- Close the underside of a drone's motor housing, carry the speed controller and take away its heat.
- Datum: housing axis, z = 0 at the underside, x away from the aircraft.
- The round opening has a 50.3 mm radius at z = 0.
- Four hexagon spacers, 5.5 mm across flats with M3 threads, end at z = 1 on 41 mm radius, at 45°.
- The controller's case is 48 x 28 mm, centred at x = 12, y = 0. It has M3 threads at x = -5 and x = 29.
- A 3 mm spring pin ends at z = 1.2 above x = -30, y = 0, and must not be able to drop out.
- The controller weighs 32 g and passes about 170 W in hover.
- Rain enters the housing from above. Cooling air must pass and water must leave.
- It comes off for service. 360 are needed a year.

The floor is also the controller's heat sink, so I make it of aluminium: a 1 mm disc of 6061-T6, laser-cut, tumbled and anodised. The load is only the controller's weight.

Its 49.5 mm radius leaves 0.8 mm to the housing all round, enough to lower it freely. Four 3.4 mm holes meet the spacers, and two more take the controller's screws from below.

Ten slots, each 22 x 5 mm, lie in two rows centred 30 mm either side of the middle. Together they open about 1,050 mm² for air and water. They start 5 mm beyond the controller's sides, so its whole underside rests on solid metal and heat can spread sideways. The disc is also solid under the spring pin, 0.2 mm below its end, and holds it in.

The model, in build123d:

```python
"""Pod floor."""

import math
from build123d import *

M3_CLEAR = 3.4
MOTOR_PLATE_R = 41
MOTOR_SCREW_ANGLES = (45, 135, 225, 315)
POD_FLOOR_R, POD_FLOOR_T = 49.5, 1
ESC_X = 12
ESC_SCREW_X = 17


def polar(radius, angle):
    return radius * math.cos(math.radians(angle)), radius * math.sin(math.radians(angle))


with BuildPart() as floor:  # the speed controller's heat sink
    with BuildSketch():
        Circle(POD_FLOOR_R)
        with Locations(*[polar(MOTOR_PLATE_R, angle) for angle in MOTOR_SCREW_ANGLES], (ESC_X - ESC_SCREW_X, 0), (ESC_X + ESC_SCREW_X, 0)):
            Circle(M3_CLEAR / 2, mode=Mode.SUBTRACT)
        with GridLocations(9, 60, 5, 2):  # air in, water out
            SlotOverall(22, 5, rotation=90, mode=Mode.SUBTRACT)
    extrude(amount=POD_FLOOR_T)

result = floor.part
```
